The job: join a 1.5 kg gripper, carrying up to 1.5 kg, to a robot arm, so that it comes off without undoing the arm's own screws.

Datum: centre of the lower face, z toward the arm. Below, the gripper offers a flat face at z 0 and a round boss 9.5 mm high with a 62 mm bore, gapped above z 2 for the arm's screws. The boss fits at 75.95 mm diameter between z 5.5 and 7.5 only. It has four M3 threaded radial holes at z 6.5, at 18° and every 90°.

Above is the arm's flange: four M6 on a 50 mm circle at -27° and every 90°, and a hole for a 6 mm dowel at radius 25, at 198°. Other arms have circles from 31.5 to 63 mm. M6 heads with washers are 7.6 mm high. A loose centring ring needs a 20 mm bore for its 4.5 mm shank.

Stay within 95 mm across and 20 mm high. Splashed; 200 a year.

Two sets of fasteners must not block each other, so the M6 screws sit inside a pocket and the gripper is held from the side. The ring is turned from 6061, 86 mm across and 15 high.

The pocket is 76 mm wide and 10 deep: 0.05 mm of play on the boss's land, and 0.5 mm over its top so that the flat faces meet first. The 5 mm floor leaves the M6 heads 2.4 mm above the lower face, 0.4 clear of the boss's gaps.

Slots 6.6 mm wide, with centres from radius 15.75 to 31.5, take every bolt circle. They can't locate the ring, so a 5.97 mm hole holds the dowel by press fit and the 20 mm bore takes the centring ring. Both suit the 50 mm circle only. The dowel stands 5 mm proud and would keep the ring off other flanges, so for those it is left out, or driven out through the floor, and the centring ring is lifted out; the ring is then centred by hand before the M6 screws are tightened.

The wall round the pocket is 5 mm. Four 3.4 mm radial holes, countersunk to 7.2 mm, let the M3 heads sit flush where the ring is wiped.

The model, in build123d:

```python
"""Adapter ring."""

import math
from build123d import *

FINGERS = {"right": 0, "back": 90, "left": 180, "front": 270}
QUARTERS = list(FINGERS.values())
EDGE, LEAD_IN = 0.3, 0.5
PILLAR_ANGLE = -27
M3_CLEAR = 3.4
M6_CLEAR = 6.6
M3_SINK = 7.2
ADAPTER_D, ADAPTER_H = 86, 15
ADAPTER_BEVEL, ADAPTER_BEVEL_H = 3, 2.5
POCKET_D, POCKET_H = 76, 10
LOCK_ANGLE, LOCK_Z = PILLAR_ANGLE + 45, 6.5
SLOT_FROM, SLOT_TO = 31.5 / 2, 63 / 2
FLANGE_R = 25
DOWEL_D = 6
DOWEL_HOLE = 5.97
DOWEL_ANGLE = LOCK_ANGLE + 180
PILOT_SEAT = 20
DOWN = (Align.CENTER, Align.CENTER, Align.MAX)


def polar(r, angle):
    return r * math.cos(math.radians(angle)), r * math.sin(math.radians(angle))


def radial(angle, r, z):
    """A place on a round wall, with its z pointing outward."""
    return Rot(0, 0, angle) * Pos(r, 0, z) * Rot(0, 90, 0)


r, pocket, bore = ADAPTER_D / 2, POCKET_D / 2, PILOT_SEAT / 2
with BuildPart() as ring:
    with BuildSketch(Plane.XZ):
        Polygon((bore, POCKET_H), (pocket, POCKET_H), (pocket, LEAD_IN), (pocket + LEAD_IN, 0), (r - EDGE, 0), (r, EDGE),
                (r, ADAPTER_H - ADAPTER_BEVEL_H), (r - ADAPTER_BEVEL, ADAPTER_H), (bore + EDGE, ADAPTER_H), (bore, ADAPTER_H - EDGE), align=None)
    revolve(axis=Axis.Z)
    with BuildSketch(Plane.XY.offset(POCKET_H)):
        with PolarLocations((SLOT_FROM + SLOT_TO) / 2, 4, PILLAR_ANGLE):
            SlotCenterToCenter(SLOT_TO - SLOT_FROM, M6_CLEAR)
    extrude(amount=ADAPTER_H, mode=Mode.SUBTRACT)
    with Locations((*polar(FLANGE_R, DOWEL_ANGLE), ADAPTER_H)):
        CounterSinkHole(DOWEL_HOLE / 2, DOWEL_D / 2 + EDGE, counter_sink_angle=90)
    with Locations(*[radial(LOCK_ANGLE + a, r, LOCK_Z) for a in QUARTERS]):
        Hole(M3_CLEAR / 2, r - pocket + 1)
        with Locations((0, 0, 1)):
            Cone(1, M3_SINK / 2 + 1, M3_SINK / 2, align=DOWN, mode=Mode.SUBTRACT)

result = ring.part
```
